After winding, each slot of a motor's stator holds two coils of different phases, with 325 V on the bus. Design the piece that parts them and closes the slot toward the rotor. It goes in from the end of the core.

The coils leave a lane 3 mm wide with parallel sides, centred on the slot. Seen from the shaft's axis, the lined bottom of the slot lies at 46.6 mm. Each coil starts 35 mm out, measured along its own pole, 15° to either side of the lane. The liner's surface under it is at 34.5 mm, so a 0.5 mm gap runs beneath each coil. That surface is flat from 4.25 mm off the pole's centre line, where the corner's radius ends, to 6.6 mm, where the slot's mouth opens. Coil edges are R0.6. The straight sides of the coils, with the insulators, span 76 mm.

The wound core is then varnished and baked. Class F, 120,000 a year.

A flat divider would part the phases but leave the coils open to the rotor. A hat section does both jobs in one piece. Its two legs stand against the coils in the 3 mm lane, and its wings slide into the gap under them.

That gap sets the thickness, 0.5 mm. The wings slope 15° to each side, as the coils do. A round crown joins the legs and reaches the bottom of the slot, so no wire can cross behind it.

The length is 76 mm, to cover the coils' straight sides from end to end.

The material is class F polyester laminate, folded as it is drawn through a hot die and cut off. A constant section is what lets the piece be pushed in from the end. It needs no catch, because the varnish bonds it to the liner.

CAD program (FreeCAD, mm):

```python
"""Slot wedge. A hat section, pushed in after winding. Its wings lie on the liner under both coils and shut the slot; its legs part the two phases."""

import math
import FreeCAD as App
import Part
from FreeCAD import Vector

SHEET_T, STATOR_SHEETS = 0.5, 136
POLES, POLE_W = 12, 6.5
SHOE_BACK = 34
YOKE = 45.5
SLOT_R = 1
LINER_T, WEDGE_T = 0.5, 0.5
PLATE_T = 3
WIRE_R = 1  # height and edge of the saddle under a winding head
COIL_GAP = 3  # between neighbours, as wide as the slot's mouth: the winding needle is 2.4
COIL_R = 0.6  # the coil's edges
CORE_L = STATOR_SHEETS * SHEET_T
POLE_PITCH = 360 / POLES
COIL_IN, COIL_OUT = SHOE_BACK + LINER_T + WEDGE_T, YOKE - LINER_T
WINDOW_L = CORE_L + 2 * (PLATE_T + WIRE_R)


def tan(degrees):
    return math.tan(math.radians(degrees))


def cos(degrees):
    return math.cos(math.radians(degrees))


def turned(point, degrees):
    return App.Rotation(Vector(0, 0, 1), degrees).multVec(point)


def flipped(point):
    return Vector(point.x, -point.y, point.z)


def wedge_outline(inset):
    """The lane between two coils and the strips under them, inside an inset."""
    half = COIL_GAP / 2 - inset
    crown = Vector((COIL_OUT - COIL_GAP / 2) / cos(POLE_PITCH / 2), -half, 0)
    wing = turned(Vector(COIL_IN - inset, POLE_W / 2 + SLOT_R, 0), -POLE_PITCH / 2)
    root = turned(Vector(SHOE_BACK, POLE_W / 2 + SLOT_R, 0), -POLE_PITCH / 2)
    knee = Vector(wing.x + (-half - wing.y) * tan(POLE_PITCH / 2), -half, 0)

    # the knee's rounding, from the wing to the leg
    r = COIL_R + inset
    setback = r * tan((90 - POLE_PITCH / 2) / 2)
    start = knee + turned(Vector(0, -setback, 0), -POLE_PITCH / 2)
    end = knee + Vector(setback, 0, 0)
    centre = end - Vector(0, r, 0)
    middle = centre + (knee - centre).normalize() * r

    edges = [
        Part.makeLine(root, wing),
        Part.makeLine(wing, start),
        Part.Arc(start, middle, end).toShape(),
        Part.makeLine(end, crown),
        Part.Arc(crown, Vector(crown.x + half, 0, 0), flipped(crown)).toShape(),
        Part.makeLine(flipped(crown), flipped(end)),
        Part.Arc(flipped(end), flipped(middle), flipped(start)).toShape(),
        Part.makeLine(flipped(start), flipped(wing)),
        Part.makeLine(flipped(wing), flipped(root)),
        Part.makeLine(flipped(root), root),
    ]
    return Part.Face(Part.Wire(edges))


lane = wedge_outline(0).extrude(Vector(0, 0, WINDOW_L))
wedge = lane.cut(wedge_outline(WEDGE_T).extrude(Vector(0, 0, WINDOW_L)))

result = wedge.removeSplitter()
Part.show(result)
```
